Between a drone's leaning mast and its front fin stands an upright panel that joins the two and carries light electronics. Positions are (forward of the fan axis, height) in mm; left and right are as seen from the front, looking back. The mast is 8 mm square and leans back 15°, with its axis through (58, 166). Its fittings are 11.4 mm wide up to 200 mm height and 12.4 mm wide from 325 to 347 mm. Cable ties circle it at 234 and 280 mm. A leg fitting fills the corner below the line from (60, 182) to (79, 142), and its leg slopes on down to pass just under (106, 110). The fin meets the panel from (106, 110) to (114, 230), with a tongue 3 mm thick and 12 mm deep, from 124 to 224 mm height, just left of the middle plane. An electronics bracket touches the panel 5 mm right of that plane. Two aerials cross it at (37, 307). A nose strip 8 mm thick is glued on its top edge at 350 mm height, from 15 to 44 mm forward. The fin may pass on 36 N in a landing, which comes up at the leg's foot, at (198, 2); side gusts bring about 4 N. Three a year.

The panel is large and lightly loaded, so rigid foam board is enough. It is 10 mm thick, which brings its right face to the electronics bracket. I rout it from both faces and cover it with film.

The back edge follows the mast and steps round the wider fittings, so that the foam is glued directly to the carbon. Small half-round notches clear the cable ties, and a 5 mm hole passes the aerials.

For the fin's tongue, a rebate is cut from the left face to the middle plane. It gives about 12 × 100 = 1,200 mm² of glue, so 36 N by itself loads the joint with 0.03 MPa. But it comes up 94 mm ahead of the glue's middle, a moment of 3.4 N·m. If the leg's fitting took none of that, the ends of the glue would see about 0.17 MPa. Extruded polystyrene board bears about 0.25 MPa in shear, so the glued face holds, but only by about 1.5 times; the fin's butted edge is therefore glued too. The rebate's corners have 2.5 mm radius, which a 5 mm cutter leaves. The free front edge above the fin is rounded at 4 mm on both faces for the air.

The part in CadQuery (millimetres):

```python
"""Keel. Z points to its left face, as seen from the front."""

import cadquery as cq
from math import cos, hypot, radians, sin, tan

FRONT_LEG = (198, 48, 206)  # foot, slope, length
LEG_D = 5
LEG_SOCKET_L = 22
KNUCKLE = 11
KNUCKLE_Z = 182
MAST_W = 8
MAST_LEAN = 15
MAST_FOOT = (0, -58, 166)
SLEEVE_W = 11.4
BAND_W, BAND_Z = 12.4, (325, 347)  # the mast's upper fitting begins with this band
TIE_Z = (280, 234)
KEEL_T, KEEL_ROUND = 10, 4
KEEL_EDGE = ((106, 110), (114, 230), (48, 350))
LAP_W, LAP_Z = 12, (124, 224)  # the big fin's tongue in the keel's left face
INSIDE_R = 2.5  # inside corners of routed pieces
AERIAL_AT = (-37, 307)


def before_mast(z, clear):
    """(radius, height) of the point that stands clear in front of the mast's axis."""
    lean = radians(MAST_LEAN)
    return (-MAST_FOOT[1] - (z - MAST_FOOT[2]) * tan(lean) + clear / cos(lean), z)


def knuckle_corner():
    """(radius, height) of the knuckle's upper corner, at the end of the front leg's socket."""
    foot, slope, length = FRONT_LEG
    slope, reach = radians(slope), length - LEG_SOCKET_L
    return (
        foot + KNUCKLE / 2 * sin(slope) - reach * cos(slope),
        (LEG_D + KNUCKLE) / 2 * cos(slope) + reach * sin(slope),
    )


def local(point):
    """X forward, Y up, origin at the keel's lower front corner."""
    return (point[0] - KEEL_EDGE[0][0], point[1] - KEEL_EDGE[0][1])


def centred_at(*points):
    """Picks the edges whose centres lie at these points, as seen along Z."""
    return lambda e: any(hypot(e.Center().x - x, e.Center().y - y) < 0.01 for x, y in points)


def plate(points, rounded, both=False):
    """A plate from the keel's middle to its left face, or to both faces, with some of its corners rounded."""
    return (
        cq.Workplane("XY")
        .polyline([local(p) for p in points])
        .close()
        .extrude(KEEL_T / 2, both=both)
        .edges()
        .filter(centred_at(*[local(p) for p in rounded]))
        .fillet(INSIDE_R)
    )


def on_joint(z, ahead):
    """(radius, height) of a point ahead of the joint between keel and big fin."""
    (foot, low), (head, high) = KEEL_EDGE[:2]
    return (foot + (head - foot) * (z - low) / (high - low) + ahead, z)


def lap():
    """The tongue by which the big fin laps the keel, with its root in the fin."""
    (low, high), root = LAP_Z, 2 * INSIDE_R
    tongue = [on_joint(high, 0), on_joint(high, -LAP_W), on_joint(low, -LAP_W), on_joint(low, 0)]
    return plate(
        [on_joint(high + root, root), on_joint(high + root, 0), *tongue, on_joint(low - root, 0), on_joint(low - root, root)],
        tongue,
    )


tube, sleeve, band = MAST_W / 2, SLEEVE_W / 2, BAND_W / 2
steps = [before_mast(BAND_Z[0] - 1, band), before_mast(205, sleeve)]
edge = [
    *KEEL_EDGE,
    before_mast(KEEL_EDGE[2][1], band),
    steps[0],
    before_mast(BAND_Z[0] - 5, tube),
    before_mast(209, tube),
    steps[1],
    before_mast(KNUCKLE_Z, sleeve),
    knuckle_corner(),
]

# notches for the ties and the hole for the aerial
holes = (
    cq.Workplane("XY")
    .pushPoints([*[local(before_mast(z + 1, tube)) for z in TIE_Z], local((-AERIAL_AT[0], AERIAL_AT[1]))])
    .circle(INSIDE_R)
    .extrude(KEEL_T, both=True)
)

# both faces' edges are rounded along the leading edge
(x1, y1), (x2, y2) = local(KEEL_EDGE[1]), local(KEEL_EDGE[2])
keel = (
    plate(edge, steps, both=True)
    .cut(holes)
    .edges()
    .filter(centred_at(((x1 + x2) / 2, (y1 + y2) / 2)))
    .fillet(KEEL_ROUND)
    .cut(lap())
)

result = keel
```
